Needed: the small gear on a steering motor's shaft, 60 a year. It turns a 90-tooth gear of module 3, 20° pressure angle, on centres of 162 mm.

Measure down from the shaft's shoulder. The seat below it is 22 mm in diameter and 35.5 mm long, with a parallel key 6 × 6 × 32 mm. An M8 screw with a 28 mm washer closes the end and must clamp the gear against the shoulder. The large gear's teeth lie from 15 to 37 mm down. The large gear needs 450 N·m, and 900 at peak, in both directions, with frequent reversals. There is grease but no oil bath.

The centres leave 18 teeth. That is just above the 17 at which a 20° tooth is undercut, so the roots keep their full thickness.

The peak torque here is 900/5 = 180 N·m, with 6.7 kN on a tooth. Only 21 mm of the width meets the large gear, which gives about 345 MPa in the root. I choose 42CrMo4, quenched and tempered before cutting; it stands that and needs no grinding afterwards.

The pinion is 36 mm long, 0.5 mm more than its seat, so the washer clamps the gear and not the shaft's end. The key presses on its slot with about 250 MPa at peak. The keyway lies under a tooth, and some 9 mm of steel remains between it and the root circle. Teeth are thinned by 0.15 mm so that reversals don't jam. The bar is turned, broached and hobbed.

CAD program (build123d, mm):

```python
"""Pinion. Its lower end, where the washer bears, lies on z = 0; the shaft's shoulder is at z = 36."""

import math
from build123d import *

MODULE = 3
PINION_TEETH = 18
BACKLASH = 0.15
PINION_W = 36
PINION_BORE = 22
SIDES = (-1, 1)
CUT = Mode.SUBTRACT


def circles(spots, d):
    with Locations(*spots):
        Circle(d / 2, mode=CUT)


def gear_outline(teeth):
    """Involute teeth of 20 degrees, the first on +x."""
    pitch_r = MODULE * teeth / 2
    base, root, tip = pitch_r * math.cos(math.radians(20)), pitch_r - 1.25 * MODULE, pitch_r + MODULE
    involute = lambda r: math.tan(math.acos(min(base / r, 1))) - math.acos(min(base / r, 1))
    half = lambda r: (math.pi * MODULE / 2 - BACKLASH) / (2 * pitch_r) + involute(pitch_r) - involute(r)
    at = lambda r, a: Vector(r * math.cos(a), r * math.sin(a))
    start, step, edges = max(base, root), 2 * math.pi / teeth, []
    for middle in (k * step for k in range(teeth)):
        for s in SIDES:
            edges.append(Edge.make_three_point_arc(*[at(r, middle + s * half(r)) for r in (start, start + 0.45 * (tip - start), tip)]))
            if base > root:
                edges.append(Edge.make_line(at(root, middle + s * half(base)), at(base, middle + s * half(base))))
        edges.append(Edge.make_three_point_arc(at(tip, middle - half(tip)), at(tip, middle), at(tip, middle + half(tip))))
        edges.append(Edge.make_three_point_arc(at(root, middle + half(start)), at(root, middle + step / 2), at(root, middle + step - half(start))))
    face = Face(Wire(edges))
    return face if face.normal_at().Z > 0 else -face


KEY_W = 6
KEYWAY_TO = 13.8

with BuildPart() as p:
    with BuildSketch():
        add(gear_outline(PINION_TEETH))
        circles([(0, 0)], PINION_BORE)
        Rectangle(KEYWAY_TO, KEY_W, align=(Align.MIN, Align.CENTER), mode=CUT)
    extrude(amount=PINION_W)

result = p.part
```
